This conductor joins a contactor to the positive output socket of a battery tower. Measure from the centre of the contactor's terminal face: x towards the socket, y sideways, z up.

- Contactor terminal: M6 thread, face up.
- Socket tail: M6 thread, face up, at x 209, y −48, z 23.5.
- The earthed panel that carries the socket begins at x 232.
- The negative bar, 16 mm wide, runs alongside at y −48 and slants at 45° from x 139 to y −93, at the same heights.
- An earthed cover lies at z 46.
- Up to 634 V: keep 8 mm from earthed metal and from the other pole.
- Continuous current 100 A; at most 2.5 A/mm² between joints.
- Yearly need: 2,000.

Both joints face up, so one flat strip with a step and a sideways crank connects them.

I laser cut it from 3 mm copper, 16 mm wide. That is 48 mm² and 2.1 A/mm² at 100 A. A die would not pay at 2,000 a year.

Two bends at x 114 lift the bar by 23.5 mm to the socket's level. The 48 mm sideways shift lies in the blank, at 45° from x 139 to 187, so it needs no further bend. It starts level with the negative bar's slant, and the two run parallel there, 48/√2 − 16 = 18 mm apart.

Each end reaches 8 mm past the centre of its 6.6 mm hole. At the socket this leaves 15 mm to the earthed panel. The laps are tinned for the bolted joints, and epoxy covers the length between them.

CAD program (CadQuery, mm):

```python
"""Plus output bar. The centre of the contactor's terminal face lies at x 26, y 148, z 85.5 here; the axes point as in the brief."""

import math
import cadquery as cq

WIDTH = 590
DEPTH = 390
PITCH = 133
X_OUT, Y_OUT = WIDTH / 2, DEPTH / 2
CLEAR = {3: 3.4, 4: 4.5, 5: 5.5, 6: 6.6, 16: 17.5}  # ISO 273 clearance holes
T = 1.5
BAR_T = 3
BAR_W = 16
SUPPORT_RAIL_H = 12.5
SUPPORT_Z = T + SUPPORT_RAIL_H
BAY = dict(half=140, z0=19, z1=121, depth=35, r=3)
BAY_X = X_OUT - BAY["depth"]
OUTPUT_YS = (55, 100)
OUTPUT_Z = 105
OUTPUT_TAB = 25
OUTPUT_TAB_T = 8
SUPPORT_TOP = SUPPORT_Z + T
CONTACTOR_X = 10
CONTACTOR_YS = (100, 148)
CONTACTOR_H = 70
CONTACTOR_POLE = 16
CONTACTOR_TOP = SUPPORT_TOP + CONTACTOR_H


def edges_at(*points):
    """Selects the edges centred on two points."""
    a, b = [cq.selectors.NearestToPointSelector(p) for p in points]
    return a + b


LAP = BAR_W / 2
OUTPUT_STEP_X = CONTACTOR_X + 130
OUTPUT_CRANK_X = 165
k = 1

x0, x1, step = CONTACTOR_X + CONTACTOR_POLE, BAY_X - OUTPUT_TAB, OUTPUT_STEP_X
z0, z1 = CONTACTOR_TOP + BAR_T / 2, OUTPUT_Z + (OUTPUT_TAB_T + BAR_T) / 2
y0, y1 = CONTACTOR_YS[k], OUTPUT_YS[k]

# The side view: a step up, bent with inner radius BAR_T
h = BAR_T / 2
side = (
    cq.Workplane("XZ")
    .polyline([
        (x0 - LAP, z0 - h),
        (step + h, z0 - h),
        (step + h, z1 - h),
        (x1 + LAP, z1 - h),
        (x1 + LAP, z1 + h),
        (step - h, z1 + h),
        (step - h, z0 + h),
        (x0 - LAP, z0 + h),
    ])
    .close()
    .extrude(Y_OUT, both=True)
    .edges(edges_at((step - h, 0, z0 + h), (step + h, 0, z1 - h)))
    .fillet(BAR_T)
    .edges(edges_at((step + h, 0, z0 - h), (step - h, 0, z1 + h)))
    .fillet(2 * BAR_T)
)

# The plan: a crank at 45 degrees from y0 to y1
w = BAR_W / 2
miter = w * math.tan(math.radians(22.5))
c0, c1 = OUTPUT_CRANK_X, OUTPUT_CRANK_X + abs(y1 - y0)
plan = (
    cq.Workplane("XY")
    .polyline([
        (-X_OUT, y0 - w),
        (c0 - miter, y0 - w),
        (c1 - miter, y1 - w),
        (X_OUT, y1 - w),
        (X_OUT, y1 + w),
        (c1 + miter, y1 + w),
        (c0 + miter, y0 + w),
        (-X_OUT, y0 + w),
    ])
    .close()
    .extrude(PITCH)
    .edges(edges_at((c0 - miter, y0 - w, PITCH / 2), (c1 + miter, y1 + w, PITCH / 2)))
    .fillet(BAR_T)
    .edges(edges_at((c0 + miter, y0 + w, PITCH / 2), (c1 - miter, y1 - w, PITCH / 2)))
    .fillet(BAR_T + BAR_W)
)

bolts = (
    cq.Workplane("XY")
    .pushPoints([(x0, y0), (x1, y1)])
    .circle(CLEAR[6] / 2)
    .extrude(PITCH)
)

result = side.intersect(plan).cut(bolts)
```
